Users set a swing actuator by reading an angle scale that turns with its stop disc. This part is that scale, and it also holds the cap. Distances are from the chamber's middle, toward the front.
- Disc: 39.5 mm radius, with a rim 2 mm thick between 35 and 37 mm, and two opposite notches 10.6 mm wide that start 35.4 mm from the axis. The ring goes on from behind, without tools.
- Cap: its skirt, 41.8 mm in radius, seats at 38.6 mm. Its two legs, 10 mm wide, lie 38 mm from the axis at the notches and need something to hook behind at 29 mm.
- Metal pointers travel round outside, from 42.5 mm radius.
- A fixed mark behind the ring, at 16.5 mm, is read against it: 90° to each side of zero.
- Indoor use, -10 to +60 °C.
- 20,000 a year.

It carries little load but has fine marks and snap hooks, so it is injection moulded in black ABS, with walls of about 2 mm.

The outside is 41.8 mm in radius at the front, level with the cap's skirt and 0.7 mm clear of the pointers. The back edge comes to 20.5 mm, 4 mm from the fixed mark. Ticks 0.3 mm deep stand every 2°, with a longer one every 10°, but no numbers. They open to the back edge, so the mould draws off straight.

The disc's rim is trapped between a ledge behind it and four claws that snap 0.7 mm over its front. The ledge is left out under each claw, so the core can form the claw without a slide.

Two flat catches, 10.2 mm wide, sit in the disc's notches. They stop the ring turning on the disc, and their rear faces at 29 mm hold the cap's legs.

CAD program (FreeCAD, mm):

```python
"""Scale ring."""

import math

import FreeCAD as App
import Part
from FreeCAD import Vector

SWING = 180
DRAFT = 1
FINE_DRAFT = 0.6  # on faces that seal or fit as they leave the tool
DISC_R, DISC_Z, DISC_T = 39.5, 35, 4
RIM_IN, RIM_T = 37.5, 2  # the thin rim that the scale ring clips on
SCALE_R, SCALE_IN, SCALE_BACK, SCALE_FRONT = 41.8, 39.7, 20.5, 38.6
TICK_STEP, TICK_W, TICK_DEEP, TICK_SHORT, TICK_LONG = 2, 0.6, 0.3, 3.5, 5.5
LEDGE_R, LEDGE_T = 38.7, 2
CATCH_X, CATCH_W, CATCH_Z = 38.2, 10.2, 29
CLAW_AT, CLAW_ANGLE, CLAW_GRIP, SNAP_PLAY = 20, 9, 0.7, 0.1  # a claw to each side of each catch

ORIGIN, X_AXIS, Z_AXIS = Vector(0, 0, 0), Vector(1, 0, 0), Vector(0, 0, 1)


def tan(angle):
    return math.tan(math.radians(angle))


def turned(points, arc=360):
    """A body of revolution about z from its (r, z) corners."""
    outline = Part.makePolygon([Vector(r, 0, z) for r, z in points + points[:1]])
    return Part.Face(outline).revolve(ORIGIN, Z_AXIS, arc)


def drafted(r, z, length, width, height, draft):
    """A block outward from r along x that narrows on all sides from z; a negative height goes down."""
    rise, side = abs(height), width / 2
    inset = rise * tan(draft)
    block = Part.makeWedge(r, 0, -side, inset - side, r + inset,
                           r + length, rise, side, side - inset, r + length - inset)
    return block.rotated(ORIGIN, X_AXIS, math.copysign(90, height)).translated(Vector(0, 0, z))


def claw_places(arc):
    return [catch + side * CLAW_AT - arc / 2 for catch in (0, 180) for side in (-1, 1)]


lean, ledge = tan(FINE_DRAFT), DISC_Z - LEDGE_T
back_r = SCALE_R - (SCALE_FRONT - SCALE_BACK) * lean
ring = turned([(back_r, SCALE_BACK), (SCALE_R, SCALE_FRONT), (SCALE_IN + 0.05, SCALE_FRONT), (SCALE_IN, DISC_Z), (LEDGE_R, DISC_Z),
               (LEDGE_R, ledge), (SCALE_IN, ledge), (SCALE_IN + (ledge - SCALE_BACK) * lean, SCALE_BACK)])

# four claws snap over the disc's rim and hold it on the ledge, which is left out under each
tip, hook = DISC_R - CLAW_GRIP, DISC_Z + RIM_T + SNAP_PLAY
window = turned([(RIM_IN, ledge), (SCALE_IN, ledge), (SCALE_IN, hook), (RIM_IN, hook)], arc=CLAW_ANGLE + 1)
for angle in claw_places(CLAW_ANGLE + 1):
    ring = ring.cut(window.rotated(ORIGIN, Z_AXIS, angle))
claw = turned([(tip, hook), (SCALE_IN + 1, hook), (SCALE_IN + 1, SCALE_FRONT), (SCALE_IN - 0.1, SCALE_FRONT), (tip, hook + 0.2)], arc=CLAW_ANGLE)
for angle in claw_places(CLAW_ANGLE):
    ring = ring.fuse(claw.rotated(ORIGIN, Z_AXIS, angle))

# two flat catches for the cap's legs; they also key the ring in the disc's notches
for height, draft in ((DISC_T - 1, DRAFT), (CATCH_Z - DISC_Z, FINE_DRAFT)):
    catch = drafted(CATCH_X, DISC_Z, SCALE_IN + 0.5 - CATCH_X, CATCH_W, height, draft)
    for angle in (0, 180):
        ring = ring.fuse(catch.rotated(ORIGIN, Z_AXIS, angle))
ring = ring.removeSplitter()

# ticks, 90 degrees to each side of zero
ticks = []
for angle in range(-SWING // 2, SWING // 2 + 1, TICK_STEP):
    length = TICK_SHORT if angle % 10 else TICK_LONG
    tick = drafted(back_r - TICK_DEEP, SCALE_BACK, 1, TICK_W, length, FINE_DRAFT)
    ticks.append(tick.rotated(ORIGIN, Z_AXIS, angle))

result = ring.cut(ticks)
Part.show(result)
```
